This shaft runs inside a hollow spindle in a robot's wrist and turns a mitre gear with up to 47 Nm at 2,320 rpm; 300 are needed a year. From the point where the gear axes cross, it carries the mitre gear with its shims from 20 to 44 (splined bore 20, circlip in front, 2.0 kN tooth force at about 24), a needle and ball bearing 20 × 37 × 23 at 44, a 22 mm lip seal at 68 to 75, a ball bearing 20 × 32 × 7 at 139 with a circlip behind it, and from 149 a splined sleeve of size 20 that joins it to a shaft starting at 173. Grease lies on the gear's side of the seal, and between 75 and 139 the surrounding bore is 29 mm.

The pieces go on from both ends, so the diameters rise to the middle: 20 mm under the first bearing, 22 under the seal, 24 in the long span, then 20 again. The step at 67 backs the first bearing. Gear, shims and bearing are thus held between that step and the front circlip. The step at 139 places the rear bearing. The 24 mm span turns free in the 29 mm bore.

Both splined ends have a 17 mm relief, 9 mm long, where the hob runs out. These are the weakest sections. There 47 Nm gives 49 MPa in shear, and the overhung gear's 2.0 kN on 20 mm adds about 83 MPa in bending to the front one, which heat-treated 42CrMo4 bears easily.

It is turned from bright bar and hobbed at both ends. The seal's track is hardened, as grit under the lip would groove soft steel, and the seats are ground. The shaft ends at 171, 2 mm short of its neighbour.

The part in CadQuery (millimetres):

```python
"""Twist spindle."""

import math
import cadquery as cq


def polar(radius, angle):
    return radius * math.cos(math.radians(angle)), radius * math.sin(math.radians(angle))


def shaft(start, *steps, edge=0.5):
    """Corners (r, z) of a stepped shaft from (diameter, end) pairs, with a lead-in on every outside corner."""
    corners = []
    for k, (d, end) in enumerate(steps):
        r = d / 2
        rises = k == 0 or d > steps[k - 1][0]
        falls = k == len(steps) - 1 or d > steps[k + 1][0]
        corners += [(r - edge, start), (r, start + edge)] if rises else [(r, start)]
        corners += [(r, end - edge), (r - edge, end)] if falls else [(r, end)]
        start = end
    return corners


def toothed(splines, relief_first=False):
    """The steps of a shaft under its splines and their relief."""
    size, start, end = splines
    teeth = (size - SPLINE_TIP, end)
    return [(size - RELIEF, start), teeth] if relief_first else [teeth, (size - RELIEF, end + RUN_OUT)]


SPLINE_MODULE = 0.6
SPLINE_ANGLE = 25
SPLINE_TIP = 0.25
RELIEF = 3
RUN_OUT = 9
SPLINE_ROOT = SPLINE_TIP + 4.5 * SPLINE_MODULE
SHIM = 0.5
CLIP_20_GROOVE, CLIP_20_THICK, CLIP_20_SLOT = 19, 1.2, 1.3
B61804_BORE = 20
NKIA5904_BORE, NKIA5904_WIDTH = 20, 23
TWIST_SEAL = (22, 32, 7)
SMALL_MITRE_BORE, SMALL_MITRE_FRONT, SMALL_MITRE_MOUNTING = 20, 20, 44
SMALL_MITRE_SPLINES = (SMALL_MITRE_BORE, 17, SMALL_MITRE_MOUNTING - SHIM - RUN_OUT)  # size, start, end
TWIST_SEAL_Z = SMALL_MITRE_MOUNTING + NKIA5904_WIDTH + 1
TWIST_SPINDLE_SPLINES = [SMALL_MITRE_SPLINES, (20, 149 + RUN_OUT, 171)]
TWIST_SPINDLE = shaft(SMALL_MITRE_SPLINES[1], *toothed(SMALL_MITRE_SPLINES), (NKIA5904_BORE, TWIST_SEAL_Z - 1), (TWIST_SEAL[0], TWIST_SEAL_Z + 10), (24, 139), (B61804_BORE, 149),
                      *toothed(TWIST_SPINDLE_SPLINES[1], True), edge=0.4)
# The mitre's circlip lies on the outer flank, so the shims leave the gear no end float.
TWIST_SPINDLE_GROOVES = [(CLIP_20_GROOVE, SMALL_MITRE_FRONT - CLIP_20_THICK, CLIP_20_SLOT), (CLIP_20_GROOVE, 146, CLIP_20_SLOT)]  # (d, z, width)


def involute(pitch, angle, gap, radius, side, turn):
    """A point on one flank of a gap about the direction "turn", which is so wide on the pitch radius."""
    pressure = math.radians(angle)
    roll = [math.tan(a) - a for a in (math.acos(min(pitch * math.cos(pressure) / radius, 1)), pressure)]
    return polar(radius, turn + side * math.degrees(gap / (2 * pitch) + roll[0] - roll[1]))


def spline_teeth(size):
    return round((size - SPLINE_TIP) / SPLINE_MODULE) - 2


def spline_shift(size):
    return ((size - SPLINE_TIP) / SPLINE_MODULE - 2 - spline_teeth(size)) / 2


def spline_flanks(size, inner, outer):
    """Round a splined shaft, each flank as three points between two diameters."""
    teeth, radii = spline_teeth(size), (inner / 2, (inner + outer) / 4, outer / 2)
    gap = SPLINE_MODULE * (math.pi / 2 - 2 * spline_shift(size) * math.tan(math.radians(SPLINE_ANGLE)))
    return [[involute(SPLINE_MODULE * teeth / 2, SPLINE_ANGLE, gap, r, side, (k + 0.5) * 360 / teeth) for r in radii[::side]] for k in range(teeth) for side in (-1, 1)]


def spline_gaps(size, start, end):
    """The ring with inward teeth that is cut away to leave the splines."""
    flanks = spline_flanks(size, size - SPLINE_ROOT, size)
    section = cq.Workplane("XY", origin=(0, 0, start)).circle(size / 2 + 1).moveTo(*flanks[0][0])
    for k, (first, middle, last) in enumerate(flanks):
        if k:
            section = section.lineTo(*first)
        section = section.threePointArc(middle, last)
    return section.close().extrude(end - start)


def groove_ring(diameter, z, width):
    return cq.Workplane("XY", origin=(0, 0, z)).circle(diameter / 2 + 4).circle(diameter / 2).extrude(width)


result = (
    cq.Workplane("XZ")
    .polyline([(0, TWIST_SPINDLE[0][1]), *TWIST_SPINDLE, (0, TWIST_SPINDLE[-1][1])])
    .close()
    .revolve(360, (0, 0), (0, 1))
)
for sizes in TWIST_SPINDLE_GROOVES:
    result = result.cut(groove_ring(*sizes))
for splines in TWIST_SPINDLE_SPLINES:
    result = result.cut(spline_gaps(*splines))
```
